- Carries a satellite receiver above the hatch lid of a survey boat. The receiver must not turn or lean.
- Receiver: 1.2 kg, 71 high, with a 5/8-11 UNC socket 16 deep. Its flat base sits 100 mm above the deck (z = 0).
- Socket in the lid: bore 14 from z = +6 down to -20.5, then a slot 10.1 wide to its end at z = -25. The lid has a 16.5 mm hole above it.
- Loads: 60 N sideways at mid-receiver from knocks, and 360 N upward if the boat, 36.6 kg with its payload, is lifted by it.
- No water may run down the bore. Sun and salt spray.
- 100 a year.

One turned bar of 6061-T6, anodised, does this with no joints. The visible part is 16 mm across. It steps down to a 13.9 mm journal for the bore, and that step rests on the socket's top. Below, a 12 mm end with two milled flats, 10 apart, keys into the slot, so the receiver keeps its heading. The end is threaded M12 × 1 for a nut under the socket, which takes the 360 N.

At the top a 28 mm shoulder gives the receiver a broad seat, and the stud is 14 long, so it can't bottom in the 16 mm socket. A relief at its root lets the receiver screw right down.

A groove with an 11.6 mm root takes a 1.5 mm O-ring, squeezed by 20% in the bore. This is the thinnest section above the flats: 60 N × 141 mm / 153 mm³ = 55 MPa, well within the alloy.

The part in CadQuery (millimetres):

```python
"""Pole."""

import cadquery as cq

CHANNEL_Z = 6
POLE_D = 16
POLE_TOP = 100
STUD_D = 15.875
STUD_L = 14
STUD_RELIEF = (12.8, 3.5)
SHOULDER_D = 28
SHOULDER_T = 5
JOURNAL_D, POLE_END_D, POLE_FLATS, POLE_FLATS_Z, POLE_END_Z = 14, 12, 10, -19, -33
POLE_GROOVE = (11.6, -6, -4)  # root diameter, from, to


def groove(root, z0, z1):
    return cq.Workplane("XY", origin=(0, 0, z0)).circle(root / 2 + 3).circle(root / 2).extrude(z1 - z0)


STUD_GROOVE = (STUD_RELIEF[0], POLE_TOP, POLE_TOP + STUD_RELIEF[1])

pole = (
    cq.Workplane("XZ")
    .moveTo(0, POLE_END_Z)
    .lineTo(POLE_END_D / 2 - 0.7, POLE_END_Z)
    .lineTo(POLE_END_D / 2, POLE_END_Z + 0.7)
    .lineTo(POLE_END_D / 2, POLE_FLATS_Z)
    .lineTo(JOURNAL_D / 2 - 0.55, POLE_FLATS_Z)
    .lineTo(JOURNAL_D / 2 - 0.05, POLE_FLATS_Z + 0.5)
    .lineTo(JOURNAL_D / 2 - 0.05, CHANNEL_Z)
    .lineTo(POLE_D / 2, CHANNEL_Z)
    .lineTo(POLE_D / 2, POLE_TOP - SHOULDER_T - 2)
    .tangentArcPoint((POLE_D / 2 + 2, POLE_TOP - SHOULDER_T), relative=False)
    .lineTo(SHOULDER_D / 2, POLE_TOP - SHOULDER_T)
    .lineTo(SHOULDER_D / 2, POLE_TOP - 0.5)
    .lineTo(SHOULDER_D / 2 - 0.5, POLE_TOP)
    .lineTo(STUD_D / 2, POLE_TOP)
    .lineTo(STUD_D / 2, POLE_TOP + STUD_L - 1.5)
    .lineTo(STUD_D / 2 - 1.5, POLE_TOP + STUD_L)
    .lineTo(0, POLE_TOP + STUD_L)
    .close()
    .revolve(360, (0, 0, 0), (0, 1, 0))
    .cut(groove(*POLE_GROOVE))
    .cut(groove(*STUD_GROOVE))
)

# flats
flats = (
    cq.Workplane("XY", origin=(0, 0, POLE_END_Z))
    .pushPoints([(side * (POLE_FLATS / 2 + 2), 0) for side in (-1, 1)])
    .rect(4, POLE_END_D)
    .extrude(POLE_FLATS_Z - POLE_END_Z)
)

result = pole.cut(flats)
```
